Between the rear shell of a powered prosthetic knee and its metal frame a gap stays open on the right, with leads and plugs behind it. Close it with a cover that a technician can take off. 10 a year.

Zero: tube axis at the frame's lower end; x forward, y left, z up.
- Rear shell: ends at x = -31, half width 31 mm at z = 34, 36 at z = 180 and 32 at z = 225; the surfaces should run on. Two tabs reach forward from it and take 2.2 mm tapping screws at x = -26.5, z = 213 (face y = -30) and x = -23, z = 39 (face y = -28.5).
- Frame: flats at y = -14 with M3 threads at x = -7 and 1, z = 62 and 122; one more at x = 0, z = 37, y = -16.5, in the floor of an 8 mm recess. Stock screws are M3 × 16, button head. Up to z = 44 the frame is a round socket of 35 mm. Above, its half width is 18.5 mm up to z = 53, 14 from 56.5 to 128, 19 from 134 to 138, 17.5 from 142 to 150 and 26.6 from 181 up, with slopes between.
- Bottom cap: meets it at z = 29.5, with a 2.9 mm tapping screw from below at x = -11, y = -25.
- A sensor lead of 1.5 mm leaves at the top, near x = -10, beside the frame.

It takes knocks from furniture, but no load of the leg.

The cover is a curved skin that has to reach a frame well inside it. It continues the rear shell's outline with a 2 mm wall, and 8.6 mm bosses run in from it to the frame's flats. Each has 11 mm under the screw's head, so the 16 mm screws go 5 mm into the frame. A fifth, shorter-standing boss does the same at the lower flat.

At the rear, two bosses rest on the shell's tabs and take the tapping screws, which keep the seam level. A boss 11 mm tall at the lower edge receives the bottom cap's screw.

Along the frame's sides it keeps 0.3 mm, measured across, enough for the spread of a sintered part. Two more places get the same gap. At z = 44 the frame steps out over the front wall, which would touch the step's underside if it ran up to there, so under the step it ends at z = 43.7. The lower boss is 7.8 mm wide, which would leave only 0.1 mm all round in its 8 mm recess, so its last 1.5 mm are 7.4 mm wide. A slot 2.6 mm wide in the upper edge lets the sensor's lead out.

Sintered PA12 makes skin and bosses in one piece and bends under a knock rather than cracking. It is dyed black.

CAD program (build123d, mm):

```python
"""Right cover."""

import functools
import math
from bisect import bisect
from itertools import accumulate
from build123d import *

CLEAR = {1.6: 1.8, 2: 2.4, 2.2: 2.6, 2.5: 2.9, 2.9: 3.3, 3: 3.4, 4: 4.5, 5: 5.5, 6: 6.6}
PILOT = {2.2: 1.7, 2.9: 2.3}
KNEE = (-9, 242)
SOCKET_D = 35
SOCKET_TOP = 44
SPINE_Y = 14
FORK_IN = 20.1
FORK_OUT = 26.6
FORK_TOP = 258
FRAME_WIDTHS = [(SOCKET_TOP, 18.5, 0), (53, 18.5, 2), (56.5, SPINE_Y, 4.2), (128, SPINE_Y, 5), (134, 19, 2), (138, 19, 2), (142, 17.5, 6), (150, 17.5, 20), (181, FORK_OUT, 8), (FORK_TOP, FORK_OUT, 0)]
COVER_SCREWS = [(x, z) for z in (62, 122) for x in (-7, 1)]
LOW_COVER_SCREW, SPOT_Y = (0, 37), 16.5
WALL = 2
SEAM_X = -31
SEAM_Z = 29.5
CALF = [(-4, 28, -65), (12, 29, -70), (22, 30, -73), (34, 31, -78), (47, 32.5, -84), (69, 34, -93), (95, 35, -100), (129, 35.5, -103.5), (169, 36, -104), (189, 36, -103), (205, 35, -98), (216, 33.5, -87), (225, 32, -71)]
CALF_WIDEST, CALF_FRONT = -36, 14
COVER_EDGE = [(-13, -8), (7, 21), (7, 29), (5, 33), (5, 52), (6, 56), (6, 126), (2, 132), (4, 169), (3, 193), (-3, 206), (-5, 230)]
OPENING_X = -66
TAB_SCREW, TAB_FACE, LOW_TAB_SCREW, LOW_TAB_FACE = (-26.5, 213), 30, (-23, 39), 28.5
COVER_SCOOP, SCOOP_FLOOR = ((-18.5, 212), (-2, 210)), 30.5
CAP_WELLS = [(-60, 21.5), (-46, 25.5), (-11, 25)]
X, Y, Z = Vector(1, 0, 0), Vector(0, 1, 0), Vector(0, 0, 1)
CUT, KEEP = Mode.SUBTRACT, Mode.INTERSECT


def lobe(centre, radius):
    """A circle that an outline wraps round."""
    return (*centre, 0, radius)


def outline(*nodes):
    """A closed sketch through corners (x, y), rounded corners (x, y, radius) and lobes."""
    nodes = [(*n, 0, 0)[:4] for n in nodes]
    if sum(a[0] * b[1] - b[0] * a[1] for a, b in zip(nodes, nodes[1:] + nodes[:1])) < 0:
        nodes.reverse()
    headings = [math.atan2(b[1] - a[1], b[0] - a[0]) + math.asin((a[3] - b[3]) / math.dist(a[:2], b[:2])) for a, b in zip(nodes, nodes[1:] + nodes[:1])]
    way = lambda angle: Vector(math.cos(angle), math.sin(angle))
    bends = []
    for k, (x, y, corner, wrap) in enumerate(nodes):
        come, go, point = headings[k - 1], headings[k], Vector(x, y)
        if wrap:
            ends = [point + way(h - math.pi / 2) * wrap for h in (come, go)]
        else:
            back = corner * abs(math.tan((go - come) / 2))
            ends = [point - way(come) * back, point + way(go) * back]
        bends.append((*ends, way(come)))
    with BuildSketch() as sketch:
        with BuildLine():
            for (start, end, tangent), following in zip(bends, bends[1:] + bends[:1]):
                if (end - start).length > 1e-6:
                    TangentArc(start, end, tangent=tangent)
                if (following[0] - end).length > 1e-6:
                    Line(end, following[0])
        make_face()
    return sketch.sketch


def both(*nodes):
    """The outline of these nodes and of their mirror images in the first axis."""
    return outline(*nodes, *[(n[0], -n[1], *n[2:]) for n in reversed(nodes) if n[1]])


def oblong(x0, x1, y0, y1, radius=0):
    return outline((x0, y0, radius), (x1, y0, radius), (x1, y1, radius), (x0, y1, radius))


def discs(centres, d):
    with BuildSketch() as sketch:
        with Locations(*centres):
            Circle(d / 2)
    return sketch.sketch


def slot(a, b, width):
    return outline(lobe(a, width / 2), lobe(b, width / 2))


def plan(sketch, z0, z1, mode=Mode.ADD):
    """Extrudes a sketch in x and y from z0 to z1."""
    extrude(Plane.XY.offset(z0) * sketch, z1 - z0, dir=Z, mode=mode)


def side(sketch, y0, y1, mode=Mode.ADD):
    """Extrudes a sketch in x and z from y0 to y1."""
    extrude(Plane.XZ.offset(-y0) * sketch, y1 - y0, dir=Y, mode=mode)


def front(sketch, x0, x1, mode=Mode.ADD):
    """Extrudes a sketch in z and y from x0 to x1."""
    extrude(Plane((x0, 0, 0), x_dir=Z, z_dir=-X) * sketch, x1 - x0, dir=X, mode=mode)


def turn(profile, mode=Mode.ADD):
    """Revolves a profile in radius and z."""
    revolve(Plane.XZ * outline(*profile), Axis.Z, mode=mode)


def on(point, way, x_dir=None):
    """The place with its z along way."""
    way = Vector(way)
    return Plane(point, x_dir=x_dir or (X if abs(way.X) < 0.5 else Y), z_dir=way).location


@functools.cache
def revolved(profile):
    with BuildPart() as tool:
        turn([(0, profile[0][1]), *profile, *([(0, profile[-1][1])] if profile[-1][0] else [])])
    return tool.part


def holes(points, way, *profile):
    """Cuts a profile in radius and depth at each point."""
    with Locations(*[on(p, way) for p in points]):
        add(revolved(profile), mode=CUT)


def drilled(points, way, d, depth):
    holes(points, way, (d / 2, 0), (d / 2, depth))


def counterbored(points, way, d, depth, head, seat):
    holes(points, way, (head / 2, 0), (head / 2, seat), (CLEAR[d] / 2, seat), (CLEAR[d] / 2, depth))


def loft_section(x, y0, y1, z0, z1, n, mid):
    """The outline across x: y0 to y1 wide at height mid, z0 to z1 high; n is its fullness above and below."""
    y, half, edges = (y0 + y1) / 2, (y1 - y0) / 2, []
    for high, power in zip((z1 - mid, z0 - mid), n):
        turns = [k * math.pi / 400 for k in range(401)]
        rise = [abs(math.sin(t)) ** (2 / power) if 0 < k < 400 else 0 for k, t in enumerate(turns)]
        fine = [Vector(x, y + half * math.copysign(abs(math.cos(t)) ** (2 / power), math.cos(t)), mid + high * r) for t, r in zip(turns, rise)]
        run = [0, *accumulate((b - a).length for a, b in zip(fine, fine[1:]))]
        spots = [(bisect(run, s := run[-1] * k / 12) - 1, s) for k in range(1, 12)]
        points = [fine[0], *(fine[i] + (fine[i + 1] - fine[i]) * ((s - run[i]) / (run[i + 1] - run[i])) for i, s in spots), fine[-1]]
        ways = [Vector(0, 0, way * high).normalized() * (run[-1] / 12) for way in (1, -1)]
        edges.append(Edge.make_spline(points, ways, parameters=list(range(13)), scale=False))
    return Wire(edges)


def closing_rows(row, depth, how):
    """Rows that close an end over depth: a "dome", a barrel about "z", or "flat" with an edge of that radius."""
    x, y0, y1, z0, z1, n, mid = row
    y, out = (y0 + y1) / 2, []
    for f in (0.12, 0.2, 0.3, 0.4, 0.5, 0.6, 0.7, 0.8, 0.87, 0.93, 0.97, 0.99, 1):
        fy, fz = {"dome": (f, f), "z": (f, 1 - (1 - f) ** 4 * 0.6), "flat": (1, 1)}[how]
        edge = abs(depth) * (1 - f) * (how == "flat")
        out.append((x + depth * (1 - math.sqrt(1 - f * f)), y + (y0 - y) * fy + edge, y + (y1 - y) * fy - edge, mid + (z0 - mid) * fz + edge, mid + (z1 - mid) * fz - edge, n, mid))
    return out


def even_rows(rows, count):
    """Rows at even steps, on curves that pass through the given ones without overshoot."""
    flat = [(*r[:5], *r[5], r[6]) for r in rows]
    steps = [math.hypot(b[0] - a[0], max(abs(v - u) for u, v in zip(a[1:5], b[1:5]))) for a, b in zip(flat, flat[1:])]
    rates = [[(v - u) / h for u, v in zip(a, b)] for a, b, h in zip(flat, flat[1:], steps)]
    slopes = [rates[0], *([2 * p * q / (p + q) if p * q > 0 else 0 for p, q in zip(a, b)] for a, b in zip(rates, rates[1:])), rates[-1]]
    out = []
    for i in range(count):
        s, k = i * sum(steps) / (count - 1), 0
        while k < len(steps) - 1 and s > steps[k]:
            s, k = s - steps[k], k + 1
        t, h = s / steps[k], steps[k]
        r = [(1 + 2 * t) * (1 - t) ** 2 * a + t * (1 - t) ** 2 * h * p + t * t * (3 - 2 * t) * b + t * t * (t - 1) * h * q for a, b, p, q in zip(flat[k], flat[k + 1], slopes[k], slopes[k + 1])]
        out.append((*r[:5], (r[5], r[6]), r[7]))
    return out


def skin(rows, wall=0, start=None, end=None, at=Plane.XY, count=30):
    """A smooth solid through rows along x, or the room inside its wall; start and end close it."""
    slope = lambda k, i: (rows[min(k + 1, len(rows) - 1)][i] - rows[max(k - 1, 0)][i]) / (rows[min(k + 1, len(rows) - 1)][0] - rows[max(k - 1, 0)][0])
    inset = [(r[0], *(r[i] + wall * math.hypot(1, slope(k, i)) * (1 if i % 2 else -1) for i in range(1, 5)), *r[5:]) for k, r in enumerate(rows)]
    for way, how in ((1, start), (-1, end)):
        first, *rest = inset[::way]
        first = (first[0] + way * wall, *first[1:])
        inset = ((closing_rows(first, way * (how[0] - wall), how[1]) if how else [first]) + rest)[::way]
    return Solid.make_loft([at * loft_section(*r) for r in even_rows(inset, count)])


UPRIGHT = Plane((0, 0, 0), x_dir=Z, z_dir=X)


@functools.cache
def calf(wall=0):
    return skin([(z, -y, y, rear, CALF_FRONT, (4, 3), CALF_WIDEST) for z, y, rear in CALF], wall, at=UPRIGHT)


def frame_width(grow=0):
    """The frame's width over its height, grown to the sides and under its step."""
    (step, wide, corner), *rest = FRAME_WIDTHS
    return both((step - grow, wide + grow, corner), *[(z, y + grow, r) for z, y, r in rest])


def behind_edge(inset):
    return outline(*[(x - inset, z) for x, z in COVER_EDGE], (-120, COVER_EDGE[-1][1]), (-120, COVER_EDGE[0][1]))


@functools.cache
def calf_shell():
    """The hollow that this cover, the rear shell and the bottom cap are cut from."""
    with BuildPart() as room:
        add(calf(WALL))
        side(behind_edge(WALL), -50, 50, KEEP)
    with BuildPart() as shell:
        add(calf())
        side(behind_edge(0), -50, 50, KEEP)
        add(room.part, mode=CUT)
        plan(oblong(OPENING_X, 30, -FORK_IN - 0.6, FORK_IN + 0.6, 5), 208, 230, CUT)
    return shell.part


def inside_wall(features):
    """Adds bosses and ribs, ending in the middle of the wall."""
    with BuildPart() as clipped:
        add(features.part)
        add(calf(WALL / 2), mode=KEEP)
    add(clipped.part)


COVER_SEAT = SPINE_Y + 11

(wx, wy), (lx, lz) = CAP_WELLS[2], LOW_COVER_SCREW
with BuildPart() as fittings:
    side(discs(COVER_SCREWS, 8.6), -SPINE_Y, -40)
    side(discs([LOW_COVER_SCREW], 7.8), -SPOT_Y - 1.5, -40)
    side(discs([LOW_COVER_SCREW], 7.4), -SPOT_Y, -20)  # its end keeps 0.3 all round in the frame's 8 mm recess
    side(discs([TAB_SCREW], 7.6), -TAB_FACE, -40)
    side(discs([LOW_TAB_SCREW], 7), -LOW_TAB_FACE, -40)
    side(slot(COVER_SCOOP[0], (-9, 210.8), 7.5), 1.5 - SCOOP_FLOOR, -40)
    plan(discs([(wx, -wy)], 8), SEAM_Z, SEAM_Z + 11)
with BuildPart() as cover:
    add(calf_shell())
    front(frame_width(0.3), -23, 30, CUT)
    plan(discs([(0, 0)], SOCKET_D + 0.6), 0, SOCKET_TOP, CUT)
    inside_wall(fittings)
    side(oblong(SEAM_X, 30, SEAM_Z, 240), -50, -5, KEEP)
    counterbored([(x, -40, z) for x, z in COVER_SCREWS], Y, 3, 40 - SPINE_Y, 6.2, 40 - COVER_SEAT)
    counterbored([(lx, -40, lz)], Y, 3, 40 - SPOT_Y, 6, 40 - COVER_SEAT - SPOT_Y + SPINE_Y)
    for (x, z), face in ((TAB_SCREW, TAB_FACE), (LOW_TAB_SCREW, LOW_TAB_FACE)):
        counterbored([(x, -40, z)], Y, 2.2, 40 - face, 4.8, 40 - face - 1.5)
    side(slot(*COVER_SCOOP, 4.5), -SCOOP_FLOOR, -40, CUT)
    drilled([(wx, -wy, SEAM_Z)], Z, PILOT[2.9], 11)
    plan(slot((KNEE[0] - 1, -FORK_OUT), (KNEE[0] - 1, -FORK_OUT - 1.8), 2.6), CALF[-1][0] - 4, CALF[-1][0], CUT)  # for the knee encoder's lead

result = cover.part
```
